- The bar that an exercise bike's rider holds, sitting or standing.
- Datum: the middle of the bar. There it lies on a steel block 57 mm wide and is fixed to it.
- A U-shaped steel tube that carries the console is fixed to its front, 95 mm to each side.
- Each hand grip has a pulse pad with an 8 mm post, fixed by a screw from below. The pads need about 90 mm of straight grip. Their leads run inside the bar and come out in front, near the block.
- The bar gets a soft coat about 3.2 mm thick. Coated, it may be 600 mm wide at most.
- The ends are closed by snap-in plugs.
- Loads: 1,000 N shared by both grips, or 400 N on one end.
- Sweat; 20,000 a year.

One tube gives several hand positions: a cross bar, two grips that run forwards, and horns that rise at 32.5°. The grips are 506 mm apart, or 541 mm over the coat.

S355 tube of 28.6 x 2 mm leaves a 24.6 mm bore for the leads. The worst case is 400 N on a horn's end, 314 mm ahead and 224 mm outside the block. It bends the bar with 90 N·m and twists it with 126 N·m, together about 136 MPa, before the local rise at the lead's hole.

All bends have a 95 mm radius, over three diameters, so one mandrel tool makes the whole bar. The middle stays straight for 69 mm to seat on the block, and each grip for 92 mm to take its pad. Between them the bar slopes down 46 mm.

Holes for pads, screws, leads and plugs are drilled in a jig after bending, so they line up with the finished shape.

The model, in FreeCAD:

```python
"""Handlebar."""

import FreeCAD as App
import Part
from FreeCAD import Vector
from math import cos, radians, sin, tan

WALL = 2
BARB_BACK = 7
CATCH_HOLE = 6
BAR_D, BAR_R, BAR_Y, BAR_FLAT, BAR_DROP, BAR_REACH, HORN, HORN_RISE = 28.575, 95, 253, 45, 46, 215, 117, 32.5
GRIP_D = 35  # over the dip coat
PAD_X = 141
HALF_BAR = [(0, BAR_FLAT, 0), (0, BAR_Y, -BAR_DROP), (BAR_REACH, BAR_Y, -BAR_DROP),
            (BAR_REACH + HORN * cos(radians(HORN_RISE)), BAR_Y, HORN * sin(radians(HORN_RISE)) - BAR_DROP)]
BAR_PATH = [(x, -y, z) for x, y, z in HALF_BAR[::-1]] + HALF_BAR
BAR_OUTLET = 33
PAD_OUTLET = 116
SMALL_HOLE = 8


def bent(d, wall, corners, radius):
    points = [Vector(*c) for c in corners]
    edges = []
    start = points[0]
    for before, corner, after in zip(points, points[1:], points[2:]):
        back = (before - corner).normalize()
        ahead = (after - corner).normalize()
        half = back.getAngle(ahead) / 2
        setback = radius / tan(half)
        bend_start = corner + back * setback
        bend_middle = corner + (back + ahead).normalize() * (radius / sin(half) - radius)
        bend_end = corner + ahead * setback
        edges.append(Part.LineSegment(start, bend_start).toShape())
        edges.append(Part.Arc(bend_start, bend_middle, bend_end).toShape())
        start = bend_end
    edges.append(Part.LineSegment(start, points[-1]).toShape())
    path = Part.Wire(edges)

    def rod(r):
        circle = Part.Circle(points[0], points[1] - points[0], r)
        circle.XAxis = Vector(0, -1, 0)  # keeps the seam clear of the holes
        return path.makePipeShell([Part.Wire([circle.toShape()])], True, False)

    return rod(d / 2).cut(rod(d / 2 - wall))


pad_top = GRIP_D / 2 + 1 - BAR_DROP
down = Vector(0, 0, -1)
pad_holes = [Part.makeCylinder(10 / 2, 10, Vector(PAD_X, y, pad_top), down) for y in (-BAR_Y, BAR_Y)]
pad_outlets = [Part.makeCylinder(SMALL_HOLE / 2, 10, Vector(PAD_OUTLET, y, pad_top), down) for y in (-BAR_Y, BAR_Y)]
screw_holes = [
    Part.makeCylinder(4.5 / 2, 6 + 1, Vector(PAD_X, y, -BAR_D / 2 - BAR_DROP - 1))
    for y in (-BAR_Y, BAR_Y)
]
bar_outlet = Part.makeCylinder(SMALL_HOLE / 2, 6 + 1, Vector(BAR_D / 2 + 1, BAR_OUTLET, 0), Vector(-1, 0, 0))

# The hole for a barb, on the bore of a tube whose mouth is at z = 0, turned to the horn
catch_hole = Part.makeCylinder(
    CATCH_HOLE / 2, 7, Vector(BAR_D / 2 - WALL + 4, 0, -BARB_BACK), Vector(-1, 0, 0)
).rotated(Vector(0, 0, 0), Vector(0, 1, 0), 90 - HORN_RISE)
catch_holes = [catch_hole.translated(Vector(*BAR_PATH[0])), catch_hole.translated(Vector(*BAR_PATH[-1]))]

result = bent(BAR_D, WALL, BAR_PATH, BAR_R)
for hole in pad_holes + pad_outlets + screw_holes + [bar_outlet] + catch_holes:
    result = result.cut(hole)
Part.show(result)
```
